A blasting head is kept under vacuum. If it seals so tightly on the steel that the vacuum grows too deep, a spring-loaded valve must let air in. Design its moving disc.

- Datum: the underside of the valve's lid, with a mouth 62 mm across and a 16 mm bar across its middle. A 2 mm rubber seat ring, 16 by 66, is glued to the disc and closes on the lid.
- The disc slides on a 12 mm tube along the valve's axis.
- A washer closes the tube's lower end, 36 mm below the datum. The spring stands on it: 17.8 inside, 21 outside, 52 long when free, 1.6 N/mm.
- It should open between 10 and 14 kPa and stop after 8 mm of lift.
- The body's bore is 78 mm, and air must pass round the disc.
- It works at any heading, in wet, dirty air; 40 a year.

The valve works on its side and upside down, so the disc must be light. In 6061 it weighs about 40 g, or 0.4 N, against 35 N of spring: the opening point shifts by 1%.

I turn disc and hub in one piece from bar. The disc is 66 mm across, 2 mm beyond the mouth all round, and leaves a 6 mm gap to the body for the air. It is 4 mm thick. That leaves 30 mm for the spring, which then pushes with 22 x 1.6 = 35 N. On the mouth less the tube, that opens near 12 kPa. If the rubber seals on the bar as well, the air presses only on the two openings beside it, 2040 mm2, and the valve opens as late as 17 kPa, over the limit of 14. That is to be tested. If it does, the seat ring's bore must grow from 16 to 50 mm: the rubber then covers so little of the bar that the valve opens by 13 kPa.

The hub does three jobs. At 16 mm across it centres the spring. With the disc it gives 26 mm of guide on a 12 mm tube, so it doesn't jam. And at 22 mm long it meets the washer after exactly 8 mm. The bore is reamed to 12.2, loose enough for dirt.

The model, in CadQuery:

```python
"""Valve disc. z = 0 is its top, which carries the seat ring."""

import cadquery as cq

LEAD = 0.5  # lead-in chamfer
DISC_D = 66
DISC_T = 4
DISC_HUB_D = 16
DISC_HUB_L = 22
GUIDE_D = 12

bore = GUIDE_D + 0.2

hub = (
    cq.Workplane("XY")
    .workplane(offset=-DISC_T)
    .circle(DISC_HUB_D / 2)
    .extrude(-DISC_HUB_L)
    .faces("<Z")
    .chamfer(LEAD)
)

disc = (
    cq.Workplane("XY")
    .circle(DISC_D / 2)
    .extrude(-DISC_T)
    .faces("<Z")
    .chamfer(LEAD)
    .union(hub)
    .faces(">Z")
    .workplane(origin=(0, 0, 0))
    .hole(bore)
)

result = disc
```
